Lower half of a mower's watertight chassis. Millimetres from the ground under the axle's middle, y forward.
- Lid: height 128, on a 3.2 silicone cord.
- Wheel drives: 48 spigots with 2 mm O-rings at y 0, height 100; flanges at x ±119, screws on radius 32. Wheels start at x ±126.
- Casters: 10 mm bushes at (±68, 275), heights 89–108.5.
- Cutter: 68 across at (0, 122), on 6 mm rods at x ±48. Bellows bead on radius 53.8, clamp screws on 61.5. Its guard, radius 98, rises to 75.
- Battery: 96×40×70, from below at (0, -56), top at 135.9 under a foam pad that reaches 138; cover at height 64. Keyway 4.2 wide and 4 deep in its end at x 48. It plugs onto an 18×12 terminal block at (30, -56), screws (16, -56), (44, -56) at height 147.
- Handle: height 110, screws (±57.6, -110.5), (±60.5, -100.5).
- Boards: height 123, screws (±74, -31), (±74, 70), (0, 44); height 111, screws (±70, 187), (±70, 228), (0, 207).

Wheels load it with 85 N each, the handle with 170 N. Hosed outdoors. 30,000 yearly.

One piece has to locate everything and stay tight, so I mould it in PP-GF30, which is stiff and takes up hardly any water.

The underside is stepped: height 64 round motors and battery, 104 over cutter and casters. Walls are 3.4 thick and the floor 4. Ribs under the front floor reach down to 82, which leaves 7 mm above the guard at its highest.

The battery gets a pocket with walls of its own, open downward, with 0.5 play each side at its top. Changing the pack therefore leaves the lid closed. A rib on each side ties the pocket to the tub's side wall. These two end at x ±107.5, within the wall's thickness; run on to ±109.5, they would stand up to 0.6 out of the walls and catch in the mould.

The rim carries a groove 4.2 wide and 2.5 deep, which squeezes the cord by 22 percent, and 12 lugs for the lid's screws. Two hollow pegs locate the lid.

The drive seats are formed by a slide on each side. Their mouths open at 18 degrees, so the O-ring slides in uncut. Caster bores are drilled after moulding, because draft would make the bushes loose at one end.

The part in CadQuery (millimetres):

```python
"""Tub."""

import math
import cadquery as cq

WALL = 3
DRAFT, FINE = 1, 0.6  # degrees: on walls, and on ribs and in bores
SCREW_L = 13
PILOT = 3.1
BOSS = 8.4
SMALL_PILOT = 2.3
SMALL_BOSS = 6.6
TIGHT = 0.06
LEAD_IN = 0.5
CORNER = WALL / 2  # radius in the inside corners of mouldings
AXLE_Z = 100
RIM_Z, TUB_X, TUB_REAR, TUB_FRONT = 128, 110, -116, 305
TUB = [(TUB_X, TUB_REAR, 24), (TUB_X, 262, 30), (78, TUB_FRONT, 24)]
FLOOR_Z, FORE_Z, SHELF_Z, BACK_Y = 64, 104, 110, -92  # undersides
TUB_SIDE = [(-140, SHELF_Z), (BACK_Y - 1, SHELF_Z), (BACK_Y, FLOOR_Z), (8, FLOOR_Z), (28, 84), (29, FORE_Z), (330, FORE_Z)]
TUB_WALL, FLOOR_T, KEEL_T, KEEL_Z, APRON = 3.4, 4, 2.4, 82, (107.6, 42, 205)
FLANGE_W = 6.5
FLANGE_T = 5.2
GROOVE_W = 4.2
GROOVE_H = 2.5
EAR_OUT = 10.5
LID_SCREWS = [(side * x, y) for x, y in [(35, TUB_REAR - EAR_OUT), *((TUB_X + EAR_OUT, y) for y in (-62, 52, 150, 240)), (48, TUB_FRONT + EAR_OUT)] for side in (1, -1)]
LID_PEGS = [(side * (TUB_X + EAR_OUT), 122) for side in (1, -1)]
LID_PEG_D = 6
LID_PEG_L = 10
BAY_Y = -56
BAY_Z = 138
PACK = (96, 40, 70)
COVER_SCREWS = [(60, 17), (0, 30)]
PACK_KEY = (3.4, 3.5)
TERMINAL_X = 30
TERMINAL_Z = 147
TERMINAL = (18, 12)
TERMINAL_EAR = 14
HANDLE_SCREWS = [(57.6, -110.5), (60.5, -100.5)]
MOUNT_X = 119
MOUNT_D = 48
MOUNT_R = 32
MOUNT_ANGLES = (20, 140, 260)
GLAND_W, GLAND_H, GLAND_LEAD, GLAND_ANGLE, GLAND_COLLAR = 2.6, 1.6, 1.5, 18, 1  # room of the mount's O-ring; a collar pushes it past the lead-in (ISO 3601-2)
CUT_Y = 122
CUT_Z = 55
CUT_LOW = 20
CUP_TOP = 181
CUP_EAR = 28
ROD_X = 48
ROD_D = 6
ROD_Z = 108.5
THROAT_D = 76
BELLOWS_T = 1
BEAD_RS = (28.6, 53.8)
BEAD_GROOVE = 3.6
BEAD_ROOM = 2.2
CLAMP_SCREW_R = 61.5
CASTER_X = 68
CASTER_Y = 275
STEM_D = 8
TOWER_Z = 89
TOWER_TOP = 108.5
MAIN_Z, MAIN_HOLES = 123, [(74, -31), (-74, -31), (74, 70), (-74, 70), (0, 44)]
FRONT_Z = 111
FRONT_HOLES = [(70, 187), (-70, 187), (70, 228), (-70, 228), (0, 207)]


def tan(degrees):
    return math.tan(math.radians(degrees))


def polar(r, degrees, at=(0, 0)):
    return at[0] + r * math.cos(math.radians(degrees)), at[1] + r * math.sin(math.radians(degrees))


def both(half):
    """Half a line or outline, with its mirror image."""
    return [*half, *((-p[0], *p[1:]) for p in half[::-1] if p[0])]


def pair(x, *rest):
    return [(x, *rest), (-x, *rest)]


def placed(places, *bodies):
    """The bodies, repeated at each (x, y)."""
    return [body.moved(cq.Location((x, y, 0))) for x, y in places for body in bodies]


def oblong(w, l, r, at=(0, 0)):
    return [(at[0] + a * w / 2, at[1] + b * l / 2, r) for a, b in ((1, -1), (1, 1), (-1, 1), (-1, -1))]


def outline(corners, grow=0, z=0):
    """A polygon with rounded corners, grown by so much all round."""
    points = [cq.Vector(c[0], c[1], z) for c in corners]
    turn = math.copysign(1, sum(a.cross(b).z for a, b in zip(points, points[1:] + points[:1])))
    ends = []
    for k, (corner, p) in enumerate(zip(corners, points)):
        a, b = (p - points[k - 1]).normalized(), (points[(k + 1) % len(points)] - p).normalized()
        bend = math.atan2(a.cross(b).z, a.dot(b))
        out = (a + b).cross(cq.Vector(0, 0, turn)).normalized()
        p = p + out * (grow / math.cos(bend / 2))
        r = max(corner[2] + grow * math.copysign(1, bend * turn), 0.3) if len(corner) > 2 else 0
        reach, sag = r * abs(math.tan(bend / 2)), r * (1 / math.cos(bend / 2) - 1)
        ends.append((p - a * reach, p - out * (sag * math.copysign(1, bend * turn)), p + b * reach) if r else (p,))
    edges = []
    for here, after in zip(ends, ends[1:] + ends[:1]):
        if len(here) > 1:
            edges.append(cq.Edge.makeThreePointArc(*here))
        edges.append(cq.Edge.makeLine(here[-1], after[0]))
    return cq.Wire.assembleEdges(edges)


def block(corners, z0, z1, draft=DRAFT, grow=0):
    """An outline drawn from z0 to z1, narrowing on its way by the draft."""
    return cq.Solid.makeLoft([outline(corners, grow, z0), outline(corners, grow - abs(z1 - z0) * tan(draft), z1)], True)


def peg(d, z0, z1, draft=FINE):
    """A round boss or core pin, d across at z0, narrowing toward z1 by the draft."""
    plane = cq.Plane((0, 0, z0), (0.6, 0.8, 0), (0, 0, math.copysign(1, z1 - z0)))
    length = abs(z1 - z0)
    body = cq.Solid.makeCone(d / 2, d / 2 - length * tan(draft), length) if draft else cq.Solid.makeCylinder(d / 2, length)
    return body.moved(cq.Location(plane))


def across(corners, x0, x1):
    """An outline of (y, z), drawn along x."""
    wire = outline(corners).moved(cq.Location(cq.Plane.named("YZ", (x0, 0, 0))))
    return cq.Solid.extrudeLinear(cq.Face.makeFromWires(wire), cq.Vector(x1 - x0, 0, 0))


def turned(corners):
    """An outline of (radius, z), revolved about z."""
    wire = outline(corners).moved(cq.Location(cq.Plane.named("XZ")))
    return cq.Solid.revolve(cq.Face.makeFromWires(wire), 360, cq.Vector(0, 0, 0), cq.Vector(0, 0, 1))


def root_edges(face):
    """Where walls and bosses stand on a face."""
    return [edge for wire in face.innerWires() for edge in wire.Edges()]


def level_face(body, z):
    faces = cq.Workplane(obj=body).faces("|Z").vals()
    return max((face for face in faces if abs(face.Center().z - z) < 0.01), key=lambda face: face.Area())


def pilot(z, way, deep=SCREW_L - 1.5, d=PILOT):
    """The cored hole of a thread-forming screw, from z upward (1) or downward (-1), with its lead-in."""
    return turned([(0, z - way), (d * 0.66, z - way), (d * 0.66, z), (d / 2, z + way * d * 0.25), (d / 2 - deep * tan(FINE), z + way * deep), (0, z + way * deep)])


def funnel(d, z, way, size=LEAD_IN):
    """The lead-in of a bore that runs from z upward (1) or downward (-1)."""
    return peg(d + 2 * size + 0.2, z - way * 0.1, z + way * (size + 0.3), 45)


def groove(r, wide, z, way):
    """A ring groove about radius r with its floor at z, open upward (1) or downward (-1)."""
    return peg(2 * r + wide, z, z + 3 * way, -DRAFT).cut(peg(2 * r - wide, z, z + 3 * way, DRAFT))


def on_axle(side):
    """z runs outward along the axle and y upward."""
    return cq.Location(cq.Plane((0, 0, AXLE_Z), (0, side, 0), (side, 0, 0)))


def mount_screws(side):
    """Seen along on_axle; the same mount serves both sides, turned to suit."""
    return [polar(MOUNT_R, angle if side > 0 else 180 - angle) for angle in MOUNT_ANGLES]


def tub_body(inset, floor=None):
    side = [*((p.x, p.y, 2) for p in offset_line(TUB_SIDE, -(floor or inset))), (TUB_SIDE[-1][0], 160), (TUB_SIDE[0][0], 160)]
    return block(both(TUB), RIM_Z + inset, 50, DRAFT, inset * (tan(DRAFT) - 1)).intersect(across(side, -140, 140)).clean()


def tub_room():
    """The inside of the tub, rounded where its walls meet the floor."""
    room = tub_body(TUB_WALL, FLOOR_T)
    walls = [face for face in room.Faces() if abs(face.normalAt().z + math.sin(math.radians(DRAFT))) < 0.001]
    rims = [edge for face in walls for edge in face.Edges()]
    feet = [edge for edge in rims if sum(edge.isSame(other) for other in rims) == 1 and edge.Center().z < RIM_Z]
    return room.fillet(TUB_WALL / 2, feet)


def bay(grow):
    """The battery's pocket, open downward."""
    body = block(oblong(PACK[0] + 1, PACK[1] + 1, 3, (0, BAY_Y)), BAY_Z + grow, FLOOR_Z + (1 if grow else -1), -DRAFT, grow)
    return cq.Workplane(obj=body).edges(">Z").fillet(CORNER + grow).val()


def cover_screws(middle=BAY_Y):
    return [(x, middle + way * y) for x, y in both(COVER_SCREWS) for way in (1, -1)]


def terminal_screws():
    return [(TERMINAL_X + x, BAY_Y) for x, in pair(TERMINAL_EAR)]


def handle_screws():
    return [place for screw in HANDLE_SCREWS for place in pair(*screw)]


def ears(z0, z1):
    """The lugs for the lid's screws and pegs, joined to the flange."""
    lugs = []
    for x, y in LID_SCREWS + LID_PEGS:
        angle = (0 if x > 0 else 180) if abs(x) > TUB_X else math.copysign(90, y)
        lug = block([(-7, -6, 0.5), (5, -4.6, 4), (5, 4.6, 4), (-7, 6, 0.5)], z0, z1)
        lugs.append(lug.moved(cq.Location((x, y, 0), (0, 0, 1), angle)))
    return lugs


def drive_seat():
    """The bore for a motor mount, with the step for its O-ring and a lead-in with rounded edges."""
    r, floor, lead = MOUNT_D / 2 + GLAND_H, MOUNT_X - GLAND_COLLAR - GLAND_W, MOUNT_X - GLAND_LEAD
    throat = r + (lead - floor) * tan(FINE)
    mouth = throat + GLAND_LEAD * tan(GLAND_ANGLE)
    gland = turned([(0, floor), (r, floor), (throat, lead, 2), (mouth, MOUNT_X, 0.2), (mouth + 0.5, MOUNT_X), (mouth + 0.5, MOUNT_X + 1), (0, MOUNT_X + 1)])
    return peg(MOUNT_D + 0.3, TUB_X - 6, MOUNT_X, -FINE).fuse(gland)


def clamp_screws():
    return [polar(CLAMP_SCREW_R, angle, (0, CUT_Y)) for angle in range(0, 360, 60)]


def keels():
    """The grid under the floor; it leaves room for the bellows' clamp and the caster towers."""
    edge, rear = APRON[0] - 0.4, TUB_SIDE[4][0] - 1
    lengthwise = [(x, rear, 248) for x in (-88, -69, 69, 88)] + [(x, *span) for x in (-40, -14, 14, 40) for span in ((rear, 60), (184, 300))]
    crosswise = [(y, -edge, edge) for y in (60, 184, 216, 248)] + [(y, *span) for y in (84, 108, 132, 156) for span in ((-edge, -69), (69, edge))] + [(284, -40, 40)]
    return [oblong(KEEL_T, b - a + 1, 0.3, (x, (a + b) / 2)) for x, a, b in lengthwise] + [oblong(b - a + 1, KEEL_T, 0.3, ((a + b) / 2, y)) for y, a, b in crosswise]


def offset_line(points, by):
    """A polygonal line moved to its right, corner by corner."""
    ways = [(cq.Vector(b) - cq.Vector(a)).normalized() for a, b in zip(points, points[1:])]
    pairs = zip([ways[0], *ways], [*ways, ways[-1]])
    return [cq.Vector(p) + (a + b).cross(cq.Vector(0, 0, 1)) * (by / (1 + a.dot(b))) for p, (a, b) in zip(points, pairs)]


floor, rod_boss = FORE_Z + FLOOR_T, CUP_TOP - CUP_EAR - CUT_Z + CUT_LOW
low_posts, high_posts = [p for p in MAIN_HOLES if p[1] < 0], [p for p in MAIN_HOLES if p[1] > 0]

tub = tub_body(0).fuse(block(both(TUB), RIM_Z, RIM_Z - FLANGE_T, DRAFT, FLANGE_W)).clean()
tub = tub.fillet(CORNER, root_edges(level_face(tub, RIM_Z - FLANGE_T)))
tub = tub.fuse(*ears(RIM_Z, RIM_Z - WALL)).clean()
tub = tub.fuse(*placed(LID_SCREWS, peg(BOSS, RIM_Z - 1, RIM_Z - 13.5, DRAFT))).clean()

r = LID_PEG_D / 2
lid_peg = turned([(0, RIM_Z - 1), (r, RIM_Z - 1), (r - 0.06, RIM_Z + LID_PEG_L / 2), (r - 1.2, RIM_Z + LID_PEG_L), (0, RIM_Z + LID_PEG_L)])
tub = tub.fuse(*placed(LID_PEGS, lid_peg)).clean()
tub = tub.cut(*placed(LID_PEGS, peg(r - 0.4, RIM_Z - WALL - 1, RIM_Z + LID_PEG_L / 2))).clean()

for side in (1, -1):  # seat of each wheel drive
    seat = [peg(MOUNT_D + 8, TUB_X - 2, MOUNT_X), *placed(mount_screws(side), peg(BOSS, TUB_X - 2, MOUNT_X))]
    tub = tub.fuse(*(body.moved(on_axle(side)) for body in seat)).clean()

tub = tub.cut(tub_room()).clean()
tub = tub.fuse(bay(WALL)).clean()
tub = tub.fillet(CORNER, root_edges(level_face(tub, FLOOR_Z + FLOOR_T)))

tub = tub.fuse(
    *placed(cover_screws(), peg(BOSS, FLOOR_Z + 1, FLOOR_Z + 13)),
    *(block(oblong(3, 4, 0.3, (0, BAY_Y + way * (COVER_SCREWS[1][1] - 5))), FLOOR_Z + 1, FLOOR_Z + 12, FINE) for way in (1, -1)),
    *placed(terminal_screws(), peg(SMALL_BOSS, BAY_Z + 1, TERMINAL_Z)),
    *placed(handle_screws(), peg(BOSS, SHELF_Z + 1, SHELF_Z + 13.5)),
    *placed(low_posts, peg(14, FLOOR_Z + 1, MAIN_Z - 9, DRAFT), peg(SMALL_BOSS, MAIN_Z - 10, MAIN_Z)),
    *placed(high_posts, peg(SMALL_BOSS + 0.4, floor - 1, MAIN_Z)),
    *placed(FRONT_HOLES, peg(SMALL_BOSS, floor - 1, FRONT_Z), peg(SMALL_BOSS, FORE_Z + 1, FRONT_Z - 10.5)),
    *placed(pair(ROD_X, CUT_Y), peg(ROD_D + 5.4, floor - 1, rod_boss)),
    *placed(clamp_screws(), peg(BOSS, floor - 1, FORE_Z + 12.5)),
    *placed(pair(CASTER_X, CASTER_Y), peg(16, FORE_Z + 1, TOWER_Z), peg(17, floor - 1, TOWER_TOP)),
).clean()

gusset = across([(6, TOWER_Z + 2), (8, TOWER_Z + 2), (22, FORE_Z), (22, FORE_Z + 1), (6, FORE_Z + 1)], -2, 2)
gusset = gusset.intersect(block(oblong(2.2, 60, 0.3), FORE_Z + 2, TOWER_Z, FINE)).clean()
tub = tub.fuse(*(gusset.moved(cq.Location((x, y, 0), (0, 0, 1), angle)) for x, y in pair(CASTER_X, CASTER_Y) for angle in (45, 135, 225, 315))).clean()

stiffeners = [oblong(1.8, 52, 0.3, (x, 58)) for x in (-98, -30, 30, 98)] + [oblong(1.8, 85, 0.3, (x, 130.5)) for x in (-98, -78, 78, 98)]
stiffeners += [oblong(2 * TUB_X - 3, 1.8, 0.3, (0, y)) for y in (173, 245)]
tub = tub.fuse(*(block(rib, floor - 1, floor + 7, FINE) for rib in stiffeners)).clean()
tub = tub.fuse(*(block(rib, FLOOR_Z + 1, FORE_Z, FINE) for side in (1, -1) for rib in (oblong(57, KEEL_T, 0.3, (side * 79, BAY_Y)), oblong(KEEL_T, 64, 0.3, (side * 88, BAY_Y - 2))))).clean()  # the crosswise ones end within the side walls
tub = tub.fuse(*(block(rib, FORE_Z + 1, KEEL_Z, FINE) for rib in keels())).clean()
x, rear, front = APRON
tub = tub.fuse(*(block(oblong(3.6, front - rear, 1, (side * x, (rear + front) / 2)), FORE_Z + 1, FLOOR_Z + 1, FINE) for side in (1, -1))).clean()

key = block(oblong(2 * PACK_KEY[1] + 4, PACK_KEY[0], 0.5, (PACK[0] / 2 + 2, BAY_Y)), BAY_Z + 1, FLOOR_Z + 1, FINE)
channel = block(both(TUB), RIM_Z - GROOVE_H, RIM_Z + 1, -DRAFT, GROOVE_W).cut(block(both(TUB), RIM_Z - GROOVE_H - 1, RIM_Z + 2))
tub = tub.cut(
    channel,
    bay(0).cut(key),
    block(oblong(*TERMINAL, 1, (TERMINAL_X, BAY_Y)), BAY_Z + WALL + 1, BAY_Z - 1, FINE, 0.35),
    *placed(terminal_screws(), pilot(TERMINAL_Z, -1, 7.6, SMALL_PILOT)),
    *placed([(0, CUT_Y)], peg(THROAT_D, floor + 1, FORE_Z - 1), groove(BEAD_RS[1], BEAD_GROOVE, FORE_Z - BELLOWS_T + BEAD_ROOM, -1)),
    *placed(clamp_screws(), pilot(FORE_Z, 1, 10)),
    *placed(LID_SCREWS, pilot(RIM_Z, -1, 11)),
    *placed(cover_screws(), pilot(FLOOR_Z, 1, 10.5)),
    *placed(handle_screws(), pilot(SHELF_Z, 1)),
    *placed(low_posts, peg(9, FLOOR_Z - 1, MAIN_Z - 12, DRAFT)),
    *placed(high_posts, peg(3.8, FORE_Z - 1, MAIN_Z - 11.5, DRAFT)),
    *placed(MAIN_HOLES, pilot(MAIN_Z, -1, 8.7, SMALL_PILOT)),
    *placed(FRONT_HOLES, pilot(FRONT_Z, -1, 8.7, SMALL_PILOT)),
    *placed(pair(ROD_X, CUT_Y), peg(ROD_D - TIGHT, ROD_Z, ROD_Z + 12, 0), funnel(ROD_D, rod_boss, -1)),
    *placed(pair(CASTER_X, CASTER_Y), peg(STEM_D + 2, TOWER_Z - 1, TOWER_TOP + 1, 0)),
).clean()

for side in (1, -1):
    holes = [drive_seat(), *placed(mount_screws(side), pilot(MOUNT_X, -1, 10.8))]
    tub = tub.cut(*(hole.moved(on_axle(side)) for hole in holes)).clean()

result = cq.Workplane(obj=tub)
```
